Sheets of up to 120 kg rest on two arms in front of our press brake. The operator slides these arms sideways to suit the sheet and clamps them. We need the rail that they slide on. It goes on the flat front face of the bed, a 76 mm steel plate that can be tapped anywhere; the rail's middle height is the datum. The table's underside is 92 above it and juts out 62. Each arm has a flat foot, 120 wide and 110 high, held by two M12 T-nuts for a 14 mm slot (DIN 508), 76 apart at datum height. The arms must reach any place up to 1150 either side of the machine's middle. At worst the whole sheet, 1180 N, hangs on one arm's tip, 490 in front of the rail. Scale and oil get everywhere. One rail a machine, 300 a year.

A T-slot along the whole rail lets the arms stand anywhere, and its open ends let the nuts in. The slot is 14 wide at its mouth and 24 behind, to DIN 650.

In depth, 23.5 mm of slot and 11.5 of floor make 35. In height, the M10 screws lie 30 above and below the slot's middle. Their 18 mm counterbores leave 9 mm to the slot and 6 to the edge, which makes 90. The heads are sunk 15, so 5 mm under the face, and the feet slide over them.

The arm's tip load tries to tip the rail off the bed: 1180 x 525 / 75 = 8.3 kN on one upper screw, which an M10 holds. There are seven pairs, 400 apart. At 2500 long, the rail has room for a 120 mm foot up to 1190 from the middle.

With plain open ends, nothing would stop a loosened arm: slid too far, it would drop on the operator's feet. So the slot's floor has an M6 thread 1235 either side of the middle. An M6 x 10 cap screw goes in there through the slot's mouth once the nuts are in; its head stops the outer nut, and so the foot at 1181 from the middle, which is past the 1150 needed.

S235 bar is sawn to length, milled and blackened; paint would be scraped off in the slot.

The part in OpenSCAD (millimetres):

```openscad
// Support rail.

$fn = 96;

eps = 0.1;
SIDES = [-1, 1];
SLOT_RAIL_T = 35;
SLOT_RAIL_H = 90;
SLOT_RAIL_L = 2500;
SLOT_RAIL_SUNK = 15;
// DIN 650, 14: [depth, half width]
T_SLOT = [
    [23.5, -12], [14, -12], [14, -7], [-1, -7],
    [-1, 7], [14, 7], [14, 12], [23.5, 12]
];
SLOT_RAIL_BOLTS = [for (k = [0:6], s = SIDES) [400 * (k - 3), s * 30]];
SLOT_STOP_X = 1235;  // M6 threads in the slot's floor, for the screws that stop the arms

// Extrudes a profile drawn in (y, z), centred on x = 0.
module along_x(length) {
    rotate([90, 0, 90])
        linear_extrude(height = length, center = true)
            children();
}

// A through hole with a sunk head, from the face at z = 0 down along -z.
module counterbore(d, depth, head, sunk) {
    translate([0, 0, -depth - eps])
        cylinder(d = d, h = depth + 2 * eps);
    translate([0, 0, -sunk])
        cylinder(d = head, h = sunk + eps);
}

module rail() {
    difference() {
        along_x(SLOT_RAIL_L)
            difference() {
                translate([0, -SLOT_RAIL_H / 2])
                    square([SLOT_RAIL_T, SLOT_RAIL_H]);
                polygon([for (p = T_SLOT) [SLOT_RAIL_T - p[0], p[1]]]);
            }
        for (p = SLOT_RAIL_BOLTS)
            translate([p[0], SLOT_RAIL_T, p[1]])
                rotate([-90, 0, 0])
                    counterbore(11, SLOT_RAIL_T, 18, SLOT_RAIL_SUNK);
        for (s = SIDES)
            translate([s * SLOT_STOP_X, -eps, 0])
                rotate([-90, 0, 0])
                    cylinder(d = 6, h = SLOT_RAIL_T);
    }
}

rail();
```
